Three loose blades swing on the disc of a robotic mower and trim a few millimetres of grass at a time. Each hangs on a shouldered screw, 6.6 mm across with 0.9 mm between head and seat, 64 mm from the disc's axis. Together they should sweep a 180 mm circle; the guard's wall is at 115 mm radius. The disc turns at 2,800 rpm, in either direction. A blade that hits a stone must be able to fold back and swing right round without reaching the next pivot, 111 mm away. Wet grass, soil and grit are normal, and owners replace blades themselves, so they must be cheap. First fitting alone takes 90,000 a year.

Cheap, thin and sharp points to strip steel: 0.6 mm stainless 420, which hardens for an edge and resists wet grass. The blade is pierced and sheared from strip of its own 18 mm width, then hardened and ground.

It is 35 mm long with the hole 9.5 mm from one end, so the tip reaches 25.5 mm past the pivot, and its corners sweep the 180 mm circle. Swung inward or sideways, it stays far from the next pivot. A 7 mm hole on the 6.6 mm shoulder and 0.3 mm of room under the head let it swing freely with some dirt in the joint.

Both long edges are ground at 20 degrees, so it cuts whichever way the disc turns. At 2.5 g and 72 mm radius it pulls outward with about 16 N. The steel beside the hole sees about 3 MPa from that, so wear and stones decide its life.

The part in build123d (millimetres):

```python
"""Blade. About its hole; both long edges are ground."""

import math
from build123d import *

BLADE = (35, 18, 0.6)
BLADE_HEEL = 9.5


def both_sides(half):
    """A symmetric outline from its +x half."""
    return [*half, *((-x, *rest) for x, *rest in half[::-1])]


def peg(x, y, d, z0, z1, draft=1.0):
    """A round of diameter d at z0 that runs to z1, narrowing by the draft."""
    base, height = Plane((x, y, z0), x_dir=(1, 0, 0), z_dir=(0, 0, z1 - z0)), abs(z1 - z0)
    return Solid.make_cone(d / 2, d / 2 - height * math.tan(math.radians(draft)), height, base) if draft else Solid.make_cylinder(d / 2, height, base)


def cut(*tools):
    add(list(tools), mode=Mode.SUBTRACT)


BLADE_HOLE, BLADE_BEVEL, BLADE_LAND = 7, 20, 0.05

length, width, thick = BLADE
run = (thick - BLADE_LAND) / math.tan(math.radians(BLADE_BEVEL))
with BuildPart() as blade:
    with BuildSketch(Plane.YZ.offset(-BLADE_HEEL)):
        Polygon(*both_sides([(width / 2, 0), (width / 2, BLADE_LAND), (width / 2 - run, thick)]), align=None)
    extrude(amount=length)
    cut(peg(0, 0, BLADE_HOLE, 0, thick, 0))

result = blade.part
```
